One mount design carries the gearbox and motor of three drives on a loader. Two drives mesh with racks and are adjusted at assembly; the third meshes with a ring gear at a fixed distance.

Datum: the gearbox's axis.

- Gearbox: 120 mm body, 90 mm spigot 17 mm long, four M8 threads on a 108 mm circle at 45°.
- Base: M8 threads at (±30, ±80); under a rack drive also a 100 mm square window about the axis, for the spigot and the gearbox's screw heads. Rack drives need at least 2 mm of adjustment each way.
- Once set, rack drives are located by 10 mm dowels at (-52, -66) and (52, 66).
- The ring-gear drive stands on posts with 12.9 mm spigots at the M8 positions. A cover sheet lies 14 mm above the posts' shoulders, with a 126 × 190 mm window about the axis.
- There, a 10 mm and a 7 mm cable rise 81 mm from the axis in y, each 7 mm off centre.
- Worst tooth force: 7.9 kN, on a rack drive, along a line 28 mm from the axis.
- 360 a year.

Three drives share one plate, so a single hole pattern has to adjust on two of them and locate on the third. The base holes are 13 mm. Around an M8 screw they give 2.5 mm of movement each way; around a 12.9 mm post spigot they fix the position.

On the rack drives two 10.03 mm holes take the dowels. Once the mesh is set, plate and base are reamed together to 9.97 mm, which grips the dowels in the base, and the plate's holes are then opened to 10.03 mm. If the dowels carried the whole tooth force, each would take 7,900/2 = 3,950 N. The force also twists the plate about the axis, and with the dowels 168 mm apart that adds up to 7,900·28/168 = 1,317 N. The worst dowel would press on the plate with at most 5,267/(10·12) = 44 MPa, which S235 takes easily.

The plate is 12 mm thick, so it fits under the cover sheet with 2 mm to spare. Its 130 × 190 mm outline is laser-cut. The 90 mm gearbox seat is bored, with a 0.5 mm lead-in, and the four 13 mm holes are reamed in the same setting: with only 0.1 mm of play on the posts' spigots, they can't be left as a laser cuts them. A notch 32 mm wide and 27 mm deep in one short edge lets the cables rise.

The model, in CadQuery:

```python
"""Drive plate."""

import cadquery as cq

CLEAR = {3: 3.4, 4: 4.5, 5: 5.5, 6: 6.6, 8: 9, 10: 11, 12: 13.5, 20: 22}
DOWEL_SLIDE = 10.03
SPIGOT_D = 90
GEARBOX_PCD = 108
DRIVE_PLATE, DRIVE_PLATE_T, MESH_HOLE_D = (130, 190), 12, 13
DRIVE_HOLES = [(x, y) for x in (-30, 30) for y in (-80, 80)]
DRIVE_DOWELS = [(-52, -66), (52, 66)]

# way for the motor's cables
cable_way = (
    cq.Workplane("XY")
    .center(0, DRIVE_PLATE[1] / 2)
    .rect(32, 54)
    .extrude(-DRIVE_PLATE_T)
    .edges("|Z")
    .fillet(8)
)

result = (
    cq.Workplane("XY")
    .rect(*DRIVE_PLATE)
    .extrude(-DRIVE_PLATE_T)
    .edges("|Z")
    .fillet(10)
    .cut(cable_way)
    .faces(">Z")
    .workplane(origin=(0, 0, 0))
    .hole(SPIGOT_D)
    .faces(">Z")
    .edges(cq.selectors.RadiusNthSelector(-1))
    .chamfer(0.5)
    .faces(">Z")
    .workplane(origin=(0, 0, 0))
    .polarArray(GEARBOX_PCD / 2, 45, 360, 4)
    .hole(CLEAR[8])
    .faces(">Z")
    .workplane(origin=(0, 0, 0))
    .pushPoints(DRIVE_HOLES)
    .hole(MESH_HOLE_D)  # wide, to set the backlash on a rack; the ring-gear drive's posts locate in them
    .faces(">Z")
    .workplane(origin=(0, 0, 0))
    .pushPoints(DRIVE_DOWELS)
    .hole(DOWEL_SLIDE)  # reamed to 9.97 with the base once the mesh is set, then opened in the plate alone; here at their drawn places
)
```
